Three cable trunks of 11, 11 and 9 mm rise through the middle of a robot's turning waist and twist with it; they need a fixed, smooth way that also keeps the reducer's grease off them. Heights count up from the underside of the base's boss. The boss has a 40 mm bore up to 22 mm and three M5 threads on a 56 mm circle below. The reducer's fixed carrier continues the 40 mm bore from 22 to 71 mm and must be sealed there. Above it a fast sleeve of 43 mm bore turns round the part. A lip seal for a 40 mm shaft, 137 to 144 mm up, turns with the waist at up to 163°/s. Screw heads below the boss leave a free radius of 47 mm. Yearly need: 60.

A lip seal and an O-ring both want a round, smooth outside, so the part is turned from C45 and blackened. The seal rubs at only 2.84 rad/s × 20 mm = 57 mm/s, so I leave the steel unhardened.

The outside is 40 mm less 0.04, which slides into both bores and leaves 1.5 mm to the fast sleeve. The bore is 33 mm: the trunks pack to about 22.5 mm and keep room to twist. That leaves a 3.5 mm wall, and 1.9 mm under the O-ring groove, 34 mm up in the carrier's bore.

The tube reaches 152 mm up and so ends 8 mm above the lip seal. Its upper edge has a 1 mm chamfer to lead the seal on. The lower mouth has a 3 mm chamfer, where the trunks bend in. A flange of 70 × 6 mm takes the three M5 screws from below.

The model, in build123d:

```python
"""Cable tube."""

import math
from typing import NamedTuple
from build123d import *

LEAD_IN = 0.5
PLAY = 0.04
PITCH = {3: 0.5, 4: 0.7, 5: 0.8, 6: 1, 8: 1.25, 10: 1.5, 12: 1.75, 14: 1.5}  # coarse, but for M14, which is fine
TAP_DRILL = {3: 2.5, 4: 3.3, 5: 4.2, 6: 5, 8: 6.8, 10: 8.5, 12: 10.2, 14: 12.5}
CLEARANCE = {3: 3.4, 4: 4.5, 5: 5.5, 6: 6.6, 8: 9, 10: 11}
COUNTERBORE = {3: 6, 4: 7.5, 5: 9.5, 6: 11, 8: 14, 10: 17}
DRILL_POINT = 140
GROOVE_DEPTH = 1.6
GROOVE_WIDTH = 2.8
DOWN = Rot(180, 0, 0)


class Holes(NamedTuple):
    """Like holes in one face, whose z points out of the metal. Tapped ones are drawn at the thread's diameter."""

    face: Location
    at: tuple
    d: float
    depth: float
    kind: str = "drill"  # or "tap", "ream"
    through: bool = False
    sink: tuple = (0, 0)  # counterbore: diameter, depth
    deeper: float = 0  # the tap drill breaks through at this depth
    point: float = DRILL_POINT

    @property
    def drill(self):
        return TAP_DRILL[self.d] if self.kind == "tap" else self.d - 0.2 * (self.kind == "ream")

    @property
    def drilled(self):
        """How deep the drill's full diameter goes."""
        if self.through:
            return self.depth + 0.5
        return self.deeper or self.depth + (2.5 * PITCH[self.d] if self.kind == "tap" else self.kind == "ream")

    def seats(self):
        """Where the screws' heads bear."""
        return [self.face * Pos(x, y, -self.sink[1]) for x, y in self.at]


def ring(count, circle, start=0):
    return polar(circle, [start + 360 * k / count for k in range(count)])


def polar(circle, angles):
    return tuple((circle / 2 * math.cos(math.radians(a)), circle / 2 * math.sin(math.radians(a))) for a in angles)


def clear(face, at, size, depth, sunk=0):
    return Holes(face, at, CLEARANCE[size], depth, through=True, sink=(COUNTERBORE[size], sunk) if sunk else (0, 0))


def section(points):
    """Half the section of a round piece, from (radius, z) or (radius, z, chamfer)."""
    with BuildSketch(Plane.XZ) as sketch:
        Polygon(*chamfered(points), align=None)
    return sketch.sketch


def chamfered(points):
    out = []
    for before, here, after in zip([points[-1], *points], points, [*points[1:], points[0]]):
        for other in (before, after) if len(here) > 2 else ():
            share = here[2] / math.dist(here[:2], other[:2])
            out.append((here[0] + (other[0] - here[0]) * share, here[1] + (other[1] - here[1]) * share))
        out += [here] * (len(here) == 2)
    return out


def spun(points):
    return Solid.revolve(Face(Wire.make_polygon([(r, 0, z) for r, z in chamfered(points)])), 360, Axis.Z)


def drill(*patterns):
    """Cuts hole patterns into the part that is being built."""
    for holes in patterns:
        r, tip = holes.d / 2, holes.drill / 2
        mouth = [(holes.sink[0] / 2, 0), (holes.sink[0] / 2, -holes.sink[1]), (r, -holes.sink[1])] if holes.sink[0] else [(r, 0)]
        if holes.through:
            end = [(r, -holes.drilled), (0, -holes.drilled)]
        else:
            step = [(r, -holes.depth), (tip, -holes.depth)] if tip < r else []
            end = [*step, (tip, -holes.drilled), (0, -holes.drilled - tip / math.tan(math.radians(holes.point / 2)))]
        cutter = spun([(0, 0), *mouth, *end])
        add([holes.face * Pos(x, y) * cutter for x, y in holes.at], mode=Mode.SUBTRACT)


def mill(*slots):
    """Cuts notches and seats into the part that is being built."""
    for slot in slots:
        x0, x1 = slot.ends
        with BuildSketch(mode=Mode.PRIVATE) as sketch:
            with Locations(((x0 + x1) / 2, 0)):
                RectangleRounded(x1 - x0, slot.width, slot.corner) if slot.corner else SlotOverall(x1 - x0, slot.width)
        extrude(slot.face * sketch.sketch, -slot.depth, mode=Mode.SUBTRACT)


TUBE_D, TUBE_BORE, TUBE_LENGTH, TUBE_FLANGE, TUBE_BOLTS = 40, 33, 152, (70, 6), ring(3, 56, 60)
TUBE_GROOVE = 34
TUBE_HOLES = clear(Pos(0, 0, -TUBE_FLANGE[1]) * DOWN, TUBE_BOLTS, 5, TUBE_FLANGE[1])


def spigot(d, play=PLAY):
    return (d - play) / 2


def groove(r, z, play=PLAY):
    """An O-ring's groove at z, in an outside of nominal radius r that is drawn toward +z."""
    return [(spigot(2 * r, play), z - GROOVE_WIDTH / 2), (r - GROOVE_DEPTH, z - GROOVE_WIDTH / 2), (r - GROOVE_DEPTH, z + GROOVE_WIDTH / 2), (spigot(2 * r, play), z + GROOVE_WIDTH / 2)]


TUBE_PROFILE = [(TUBE_BORE / 2, -TUBE_FLANGE[1], 3), (TUBE_FLANGE[0] / 2, -TUBE_FLANGE[1], LEAD_IN), (TUBE_FLANGE[0] / 2, 0, LEAD_IN), (spigot(TUBE_D), 0), *groove(TUBE_D / 2, TUBE_GROOVE), (spigot(TUBE_D), TUBE_LENGTH, 1), (TUBE_BORE / 2, TUBE_LENGTH, 1.5)]


def turned(profile, *holes, notches=()):
    with BuildPart() as part:
        revolve(section(profile), axis=Axis.Z)
        mill(*notches)
        drill(*holes)
    return part.part


result = turned(TUBE_PROFILE, TUBE_HOLES)
```
